A robot's forearm holds two drives at right angles. Datum: the wrist centre, z up along the forearm. The roll drive's spigot, Ø74.92 on the z axis, spans z = 259 to 272, and the drive hangs below it with boards down to z = 147. The pitch drive's axis is y. Its spigot, Ø61.92, spans y = −59 to −46.5, and the drive reaches back to y = −103. Each spigot has twelve radial M3 threads every 30° from 15° on, at z = 265.5 and y = −51.5, and a 2.5 mm pin: at z = 269.5 and 30° from +x towards +y above, at y = −49 and +x below. A split band of 83 mm bore closes round the upper end from z = 259 up, and the wrist's ring, of 70.4 mm bore, turns round the lower one from y = −55.5 on. The wrist's back sweeps a radius of 76 mm about the pitch axis between y = ±41. Wires run inside, and a technician must reach their clip and plugs with both drives in place. Bending reaches 107 N m from the elbow's peak. 400 a year, for indoor use.

The wrist needs the middle, so the forearm is a tube of 86 mm that ends in a slanted heel and a flat bracket on the −y side. It is sand cast in A356 on a core, with 3.5 mm walls to keep weight off the elbow.

The wires can only be reached from the bracket's inner side, but an opening there would leave a soft channel. I close the section with a curved web, 4 mm thick, and let two hatches of 46 and 24 mm through it. The hatches also hold the core in the mould. The web follows an arc of 90 mm radius, so its face is milled in one sweep, and a light cover can sit on it with seven M2.5 screws in 9 mm bosses. A further boss in the bracket takes the wires' clip.

The necks are bored to 75 and 62 mm, which leaves the spigots 0.08 mm of play, and turned to 82.4 and 69.4 mm outside, to pass under the band and inside the wrist's ring. They have countersunk holes for the M3 screws and a slot for each pin.

The model, in CadQuery:

```python
"""Forearm."""

import math
import cadquery as cq

FOREARM_D = 86
STUB_D = 76
J4_Z = 259
J5_Y = -59
BAND_T = 1.5
SEAM = 0.3
RING_Y = -56
THIN_WALL = 3.5
NECK_L = 13
NECK_ROOT = 3
NECK_TAPER = 5
NECK_SCREW_Z = 6.5
CLOCK_PIN = 2.5
CLOCK_SLOT = 4.5
PLAY = 0.03
LEAD_IN = 0.4
STUB_NECK_D = 69.4
STUB_NECK_L = 12.5
STUB_SCREW_Z = 7.5
COVER_CENTRE, COVER_R, COVER_END, COVER_CORNER = (8, 42), 90, 48, 12  # the forearm cover parts on this arc, in y and z
COVER_SCREWS = ((77, 0), (96, 34), (136, 30), (163, 25))  # angle on the arc, distance from the middle plane
COVER_BOSS_D = 9
CLIP_BOSS = ((0, -96, 74), (0, 0.95, -0.3))  # in the forearm's bracket
WEB_T, HATCHES = 4, ((96, 46), (163, 24))  # a web under the cover closes the section; its two hatches by angle on the arc and diameter


def upright(*rows):
    """Rows of a link that is symmetric about x = 0: inner y and z, outer y and z, half width, flatness of the inner side."""
    return [(0, yi, zi, 0, yo, zo, half, 0, 0, flat) for yi, zi, yo, zo, half, flat in rows]


FOREARM_ROWS = upright(
    (43, J4_Z, -43, J4_Z, 43, 0), (43, 239, -43, 242, 43, 0), (43, 198, -43, 209, 43, 0), (43, 149, -43, 181, 43, 0),
    (38, 122, -43, 157, 43, 0.05), (10, 116, -56, 141, 43, 0.18), (-36, 111, -80, 116, 42, 0.18),
    (-63, 87, -105, 86, 40, 0.2), (-69, 56, -115, 43, 39, 0.2), (-68, 42, -118, -4, 39, 0),
    (-66, 39, -112, -35, 38, 0), (-63, 38, -91, -38, 38, 0), (-59, 38, -67, -38, 38, 0), (RING_Y, 38, RING_Y, -38, 38, 0))
PITCH = {2.5: 0.45}
CLEARANCE = {3: 3.4}
SUNK_HEAD = 2.24


def polar(r, angle, z=0):
    return cq.Vector(r * math.cos(math.radians(angle)), r * math.sin(math.radians(angle)), z)


def facing(at, way, x):
    return cq.Location(cq.Plane(origin=at, xDir=x, normal=way))


def shift(x, y, z):
    return cq.Location(cq.Vector(x, y, z))


def turn_z(angle):
    return cq.Location(cq.Vector(0, 0, 0), cq.Vector(0, 0, 1), angle)


def radial(d, angle, z):
    return facing(polar(d / 2, angle, z), polar(1, angle), polar(1, angle + 90, 1))


def radial_ring(d, quarter, z):
    """The angles of one quarter, mirrored all round."""
    return [radial(d, angle, z) for angle in sorted({(half + side * a) % 360 for a in quarter for side in (1, -1) for half in (0, 180)})]


CLIP_REACH = 6.5


class Drive:
    """One size of joint drive, as far as its neck and spigot go."""

    def __init__(self, skin, spigot_d, screw, angles, pin_angle):
        self.spigot_d, self.screw, self.angles, self.pin_angle = spigot_d, screw, angles, pin_angle
        self.banded = skin is not None
        self.neck_d = skin - 2 * (BAND_T + SEAM) if self.banded else STUB_NECK_D
        self.neck_l, self.screw_z = (NECK_L, NECK_SCREW_Z) if self.banded else (STUB_NECK_L, STUB_SCREW_Z)


D17 = Drive(skin=FOREARM_D, spigot_d=75, screw=3, angles=(15, 45, 75), pin_angle=30)
D14_17 = Drive(skin=None, spigot_d=62, screw=3, angles=(15, 45, 75), pin_angle=90)


def turned(*corners):
    """A turned piece, from corners (diameter, z) or (diameter, z, chamfer)."""
    spots, points = [cq.Vector(c[0] / 2, c[1], 0) for c in corners], []
    for k, (corner, spot) in enumerate(zip(corners, spots)):
        beside = (spots[k - 1], spots[(k + 1) % len(spots)])
        points += [spot + (other - spot).normalized() * corner[2] for other in beside] if len(corner) > 2 else [spot]
    return cq.Workplane("XZ").polyline([(p.x, p.y) for p in points]).close().revolve(360, (0, 0, 0), (0, 1, 0))


def rod(d, low, high):
    return cq.Workplane("XY", origin=(0, 0, low)).circle(d / 2).extrude(high - low)


def placed(piece, places):
    """Copies of a piece, one at each place."""
    return cq.Workplane("XY").newObject([piece.val().moved(place) for place in places])


def drill(body, places, d, depth, tap=False, sink=None, lead=0):
    """Cuts a set of holes in the body. A blind thread has its pilot hole below it."""
    mouth = [(d, lead)]
    if sink:
        mouth = [(sink + 1, 0.5), (d, (d - sink) / 2)]
    foot = [(d, -depth)]
    if tap:
        pitch = PITCH[d]
        foot += [(d - pitch, -depth), (d - pitch, -depth - 2 * pitch)]
    cutter = turned((0, mouth[0][1]), *mouth, *foot, (0, foot[-1][1]))
    return body.cut(placed(cutter, places))


def blended(rows, u):
    """The row at u (0 to 1) on the cubic B-spline that the rows steer."""
    spans = len(rows) - 3
    knots = [0] * 3 + list(range(spans + 1)) + [spans] * 3
    k = max(0, min(int(u * spans), spans - 1))
    near = list(rows[k:k + 4])
    for level in (1, 2, 3):
        for j in range(3, level - 1, -1):
            share = (u * spans - knots[k + j]) / (knots[k + j + 4 - level] - knots[k + j])
            near[j] = [a + (b - a) * share for a, b in zip(near[j - 1], near[j])]
    return near[3]


def skin_point(rows, u, turn, wall=0):
    """A point of a link's surface, or of the room inside that wall."""
    row = blended(rows, u)
    inner, outer, side = cq.Vector(*row[0:3]), cq.Vector(*row[3:6]), cq.Vector(*row[6:9])
    middle = (inner + outer) * 0.5
    point = middle + (inner - outer) * 0.5 * (math.cos(turn) + row[9] * math.sin(turn) ** 2) + side * math.sin(turn)
    if wall:
        along = (skin_point(rows, u + 1e-5, turn) - point) * 1e5
        around = (skin_point(rows, u, turn + 1e-5) - point) * 1e5
        normal = along.cross(around).normalized()
        point = point + normal * math.copysign(wall, normal.dot(middle - point))
    return point


def skin_section(rows, u, wall=0):
    """The closed section of a link's body at u."""
    def at(turn):
        return skin_point(rows, u, turn, wall)

    quarters = []
    for quarter, steps in enumerate((6, 5, 5, 6)):  # the flattened inner side takes more points
        step = math.pi / 2 / steps
        turns = [quarter * math.pi / 2 + k * step for k in range(steps + 1)]
        ways = [(at(t + 1e-3) - at(t - 1e-3)) * (step / 2e-3) for t in (turns[0], turns[-1])]
        quarters.append(cq.Edge.makeSpline([at(t) for t in turns], tangents=ways,
                                           parameters=[float(k) for k in range(steps + 1)], scale=False))
    return cq.Wire.assembleEdges(quarters)


def skin(rows, wall=0):
    """A link's body, lofted through sections that fan from one joint to the next."""
    count = 5 * (len(rows) - 3)
    return cq.Workplane(obj=cq.Solid.makeLoft([skin_section(rows, i / count, wall) for i in range(count + 1)]))


J4 = shift(0, 0, J4_Z)
J5 = facing((0, J5_Y, 0), (0, 1, 0), (0, 0, 1))
FOREARM_NECKS = [(D17, J4, 0), (D14_17, J5, RING_Y - J5_Y)]


def neck_holes(s, frame):
    places = [frame * p for p in radial_ring(s.neck_d - 0.6, s.angles, s.screw_z)]
    return dict(places=places, d=CLEARANCE[s.screw], depth=4.5, sink=SUNK_HEAD * s.screw)


def clock_slot(s, frame):
    width = CLOCK_PIN + PLAY
    slot = (
        cq.Workplane("XY", origin=(0, 0, s.neck_l - CLOCK_SLOT))
        .polarArray((s.spigot_d + s.neck_d) / 4, s.pin_angle, 360, 1)
        .slot2D(5 + width, width)
        .extrude(CLOCK_SLOT)
    )
    return placed(slot, [frame])


def neck(s, frame, shoulder):
    ring = turned((s.spigot_d, shoulder - NECK_ROOT), (s.neck_d if s.banded else STUB_D - 3, shoulder - NECK_ROOT - NECK_TAPER),
                  *([] if s.banded else [(STUB_D - 3, shoulder), (s.neck_d, shoulder)]),
                  (s.neck_d, s.neck_l, LEAD_IN), (s.spigot_d, s.neck_l, LEAD_IN))
    return placed(ring, [frame * turn_z(42)])


def add_necks(body, necks):
    """Puts necks, with their screw holes and slots, on a link."""
    for end in necks:
        body = body.union(neck(*end))
    for s, frame, _ in necks:
        body = drill(body, **neck_holes(s, frame)).cut(clock_slot(s, frame))
    return body


def on_cover_arc(angle, x):
    way = cq.Vector(0, math.cos(math.radians(angle)), math.sin(math.radians(angle)))
    return facing(cq.Vector(x, *COVER_CENTRE) + way * COVER_R, way * -1, (1, 0, 0))


COVER_PLACES = [on_cover_arc(angle, side * x) * turn_z(90 * (side - 1)) for angle, x in COVER_SCREWS for side in ((-1, 1) if x else (0,))]
CLIP_PLACE = facing(*CLIP_BOSS, (1, 0, 0)) * shift(-CLIP_REACH, 0, 0)
FOREARM_HOLES = dict(
    cover=dict(places=COVER_PLACES, d=2.5, depth=5, tap=True, lead=0.2),
    clip=dict(places=[CLIP_PLACE], d=2.5, depth=4, tap=True))


def cover_seam(grow=0):
    """All that lies on the cover's side of its seam, grown all round."""
    r, low = COVER_R + grow, COVER_END - grow - COVER_CENTRE[1]
    half = math.sqrt(r ** 2 - low ** 2)
    return (
        cq.Workplane("YZ", origin=(-FOREARM_D, *COVER_CENTRE))
        .moveTo(-half, low)
        .threePointArc((0, r), (half, low))
        .close()
        .extrude(2 * FOREARM_D)
        .edges("|X")
        .fillet(COVER_CORNER + grow)
    )


def forearm_room():
    """The forearm's hollow, less the bosses that stand in it."""
    boss = cq.Workplane("XY", origin=(15, 0, -8)).slot2D(30 + COVER_BOSS_D, COVER_BOSS_D).extrude(30)
    return (
        skin(FOREARM_ROWS, THIN_WALL)
        .cut(placed(boss, COVER_PLACES))
        .cut(placed(rod(COVER_BOSS_D, -15, 0), [CLIP_PLACE]))
    )


def forearm_hollow():
    """What is left of the room behind the web."""
    return forearm_room().cut(cover_seam(WEB_T))


arm = skin(FOREARM_ROWS).cut(cover_seam()).cut(forearm_hollow())
for angle, d in HATCHES:
    arm = arm.cut(placed(rod(d, -WEB_T - 1, WEB_T), [on_cover_arc(angle, 0)]))
arm = add_necks(arm, FOREARM_NECKS)
for holes in FOREARM_HOLES.values():
    arm = drill(arm, **holes)

result = arm
```
